- Four full water barrels stand in it, on the floor of a drinks kiosk. It catches drips and small leaks before they reach the electrics.
- Barrels: 270 mm across, 19.7 kg each, in a square with centres 278 mm apart. Staff lift them in and out over the edge every day.
- Floor: flat painted steel, on which the part stands loose, so that it can be pulled out and emptied.
- Room: 615 mm wide and 590 mm deep, between a water panel, door switches and the doors.
- The kiosk is rolled between sites with the barrels out.
- Always damp, cleaned with kitchen detergents.
- 100 needed a year.

The barrels cover 548 × 548 mm, so a pan of 570 × 560 mm outside leaves 9.5 mm beside them and 4.5 mm in front and behind. They can't wander, and the pan still fits its room with space for fingers.

The rim is a compromise. Staff lift 19.7 kg over it, so I keep it at 30 mm. Round the barrels the pan then holds about 9.0 − 6.5 = 2.5 L. That is a dripping or spilt hose, not a burst barrel. It doesn't catch a dripping valve either: the barrel valves hang on the water panel, about 145 mm in front of the pan, and drip on the kiosk's floor. They need a small drip tray of their own there, which the model still lacks.

It is 1.5 mm stainless 304, because paint would wear through under the barrels. The floor carries the 79 kg directly, so the sheet needs no ribs. One laser-cut blank is folded up on four sides and the corners are welded shut. If the walls were only as long as their bends, each corner would gape by 2.8 mm, nearly twice the sheet's thickness. So above its bend each wall runs on by 1.8 mm at both ends, which leaves 0.3 mm to weld. At the bends the 3.5 mm notches stay, or the walls would overlap in the flat blank; they are filled with weld. The rim is a cut edge, and staff pull the pan out by it and reach over it every day, so after welding it is deburred and rounded to about 0.5 mm. A drawn pan would save the welding, but 100 a year don't pay for a drawing tool.

The part in FreeCAD (millimetres):

```python
"""Barrel pan."""

import FreeCAD as App
import Part
from FreeCAD import Vector

SKIN = 1.5
PAN = 570


def block(width, length, bottom, top, radius):
    """A block centred on the z axis, its two lower edges along y rounded."""
    box = Part.makeBox(width, length, top - bottom, Vector(-width / 2, -length / 2, bottom))
    edges = [e for e in box.Edges
             if abs(e.CenterOfMass.z - bottom) < 1e-6 and abs(e.CenterOfMass.y) < 1e-6]
    return box.makeFillet(radius, edges)


def fold(width, height, t, length):
    """A channel of folded sheet along y, open at the top, with inside radius t."""
    outside = block(width, length, 0, height, 2 * t)
    inside = block(width - 2 * t, length, t, height, t)
    return outside.cut(inside)


# Its four corners are welded shut after folding, and the notches at the bends are filled; they are drawn open
# After welding, the rim is deburred and rounded to about 0.5 mm, which is not drawn
w, d, h, edge, seam = PAN, PAN - 10, 30, 2 * SKIN + 0.5, SKIN + 0.2
pan = fold(w, h, SKIN, d - 2 * edge)
walls = [fold(d, h, SKIN, w - 2 * edge).rotated(Vector(0, 0, 0), Vector(0, 0, 1), 90)]
# above its bend each wall runs on to the weld
for x in (-w / 2, w / 2 - SKIN):
    walls.append(Part.makeBox(SKIN, d - 2 * seam, h - edge, Vector(x, seam - d / 2, edge)))
for y in (-d / 2, d / 2 - SKIN):
    walls.append(Part.makeBox(w - 2 * seam, SKIN, h - edge, Vector(seam - w / 2, y, edge)))
pan = pan.multiFuse(walls).removeSplitter()

result = pan
Part.show(result)
```
